Three foot switches work the pump, blast air and wiper of a blasting cabinet. They need a rail between the two front legs, which it also ties together.
- Datum: the middle of the rail's front upper edge, 160 mm above the floor; x to the right, y rearward.
- The legs' inner faces stand at x = ±547. Their folded lips end at y = 0.
- Pedals, 68 wide and 100 long, stand on top at x = 122, 226 and 330, with their front edges at y = 0. Each has two M4 threads in its underside, 30 apart at y = 24.
- Clips for the cable conduit hang below on M4 screws at x = -30 and -360, y = 33.
- Three adhesive cable mounts, 28 mm square, stick underneath at y = 5 to 33.
- A foot presses each pedal with about 15 N.
- Splashed floor; 50 a year.

Equal angle suits this: one leg lies flat as a shelf for the pedals, and the other hangs down in front and stiffens it. I take 40 x 40 x 4 in S235, sawn to 1094 mm so that it reaches from leg to leg, and painted after welding.

The load is small. All three pedals pressed together give 45 N, and even at mid-length that is 45 x 1.094 / 4 = 12 N m, or about 8 MPa on 1.6 cm³.

What needs the width is the underside. Rolled angle of this size has a root radius of 6 mm and a toe radius of 3, which the program leaves out, so 27 mm stay flat, from y = 10 to 37. At y = 5 to 33 the 28 mm cable mounts would ride up on the root by 5 mm of their width. So I ask the mounts' designer to set them 6 mm further back, at y = 11 to 39, where only their last 2 mm lie over the rounded toe. They are stuck on and need no holes, so the rail itself needs nothing for this. A 30 mm angle of the same thickness would leave 18.5 mm flat, too little for them.

Eight plain holes of 4.5 mm pass M4 screws: six for the pedals and two for the conduit's clips. The pedals have their own threads, so their screws come from below and leave the top clear. The clips' holes lie 7 mm from the rear edge, which leaves 4.75 mm of metal beside each.

The part in OpenSCAD (millimetres):

```openscad
// Pedal rail.

$fn = 96;

PLATE = 3;  // thickness of the legs' sheet
HALF = 550;  // half the cabinet's width over its legs
TIE = 40;
TIE_T = 4;
TIE_L = 2 * (HALF - PLATE);
CLIP_IN = 33;
RAIL_HOLE = 4.5;
FRONT_CLIPS = [-30, -360];
PEDAL_XS = [122, 226, 330];
PEDAL_SCREWS = 30;
PEDAL_SCREW_Y = 24;

eps = 0.01;

// An equal angle with its heel at the origin, one leg along +x and one hanging down.
module angle_section(leg, wall) {
    polygon([[0, 0], [leg, 0], [leg, -wall], [wall, -wall], [wall, -leg], [0, -leg]]);
}

// An angle along x, heel on the axis, one leg toward +y and one down.
module angle_bar(leg, wall, length) {
    rotate([90, 0, 90])
        linear_extrude(length, center = true)
            angle_section(leg, wall);
}

module lower_rail() {
    angle_bar(TIE, TIE_T, TIE_L);
}

module rail_hole() {
    translate([0, 0, -TIE_T - eps])
        cylinder(d = RAIL_HOLE, h = TIE_T + 2 * eps);
}

module conduit_rail(clips) {
    difference() {
        lower_rail();
        for (x = clips)
            translate([x, CLIP_IN, 0])
                rail_hole();
    }
}

difference() {
    conduit_rail(FRONT_CLIPS);
    for (x = PEDAL_XS, side = [-1, 1])
        translate([x + side * PEDAL_SCREWS / 2, PEDAL_SCREW_Y, 0])
            rail_hole();
}
```
